The boom of our digging rover tilts between two uprights on a slewing base. The left one takes the lift drive's torque; yours, on the right, only bears the boom. Datum is the tilt axis, x forward.

It holds a sealed bearing, 15 × 28 × 7 mm, fitted from the boom's side. A shaft collar of 18 mm passes out through the plane of the upright. The base plate's top lies 93.5 mm below the axis and is 78 mm wide along x. It has 5.5 mm holes for screws from below at x = -26, 0 and 26, and 4 mm dowels standing 4 mm proud at x = ±13. Screws and dowels stand in one row, 4.8 mm further out than the bearing's face on the boom's side. An angle sensor's head goes on the boom's side, with M3 screws at x = ±8, 27 mm below the axis.

The bearing load reaches 280 N in any direction across the axis, and 50 N along it. Soil falls about. Two a year.

The loads are light, so the interfaces set the size. I cut the upright from 9.53 mm 6061 plate by laser, as a 78 mm wide foot that ends in a half round of 39 mm radius about the axis. The 50 N along the axis bend the foot with 4.7 N m, about 4 MPa.

The thickness comes from two needs. The bearing sinks 7 mm into the boom's side and rests against a 2.5 mm lip with a 24 mm hole, wide enough for the collar. And the foot's edge takes three M5 threads, 14 mm deep, with 2.3 mm of metal on either side.

The foot's lower face is milled parallel to the bore's axis, since the axis can be no truer than that face. Two holes, reamed to 4.03 mm, slip over the dowels, so the upright returns to its place after service. Two M3 threads, 7.5 deep, hold the sensor.

CAD program (OpenSCAD, mm):

```openscad
// Right cheek: the upright, drawn lying flat. The tilt axis is z, which runs outward from the boom's side at z = 0; x points forward and y up.

$fn = 96;

T95 = 9.53;
LEAD = 0.5;  // chamfer at the mouth of a seat
DOWEL = 4;
DOWEL_L = 8;
DOWEL_PLAY = 0.03;  // a pair of dowels is pressed into one piece and slips into the other, which is reamed so much over
YOKE_Z = 213;
CHEEK_R = 39;
YOKE_SCREWS = [-26, 0, 26];
LIFT_Z = 316;
YOKE_DOWELS = [-13, 13];
IDLER_RACE = [15, 28, 7];
READER_SCREWS = [[-8, -27], [8, -27]];
EPS = 0.01;

YOKE_TOP = YOKE_Z + T95;
CHEEK_LOW = YOKE_TOP - LIFT_Z;

// A hole from the origin up along z, open below.
module drill(d, depth) {
    translate([0, 0, -EPS])
        cylinder(h = depth + EPS, d = d);
}

// A hole from the foot's lower face up into the cheek.
module foot_drill(x, d, depth) {
    translate([x, CHEEK_LOW, T95 / 2])
        rotate([-90, 0, 0])
            drill(d, depth);
}

// Its foot's lower face is milled parallel to the bore's axis.
module yoke_cheek() {
    difference() {
        linear_extrude(T95)
            union() {
                circle(CHEEK_R, $fn = 192);
                translate([-CHEEK_R, CHEEK_LOW])
                    square([2 * CHEEK_R, -CHEEK_LOW]);
            }
        for (x = YOKE_SCREWS)
            foot_drill(x, 5, 14);
        for (x = YOKE_DOWELS)
            foot_drill(x, DOWEL + DOWEL_PLAY, DOWEL_L / 2 + 2);
    }
}

// The idler's bearing seat, with a shoulder and a chamfered mouth.
module idler_seat() {
    mouth = IDLER_RACE[1] / 2;
    drill(IDLER_RACE[1] - 4, T95 + EPS);
    drill(IDLER_RACE[1], IDLER_RACE[2]);
    translate([0, 0, -EPS])
        cylinder(h = LEAD + EPS, r1 = mouth + LEAD + EPS, r2 = mouth);
}

difference() {
    yoke_cheek();
    idler_seat();
    for (p = READER_SCREWS)
        translate(p)
            drill(3, 7.5);
}
```
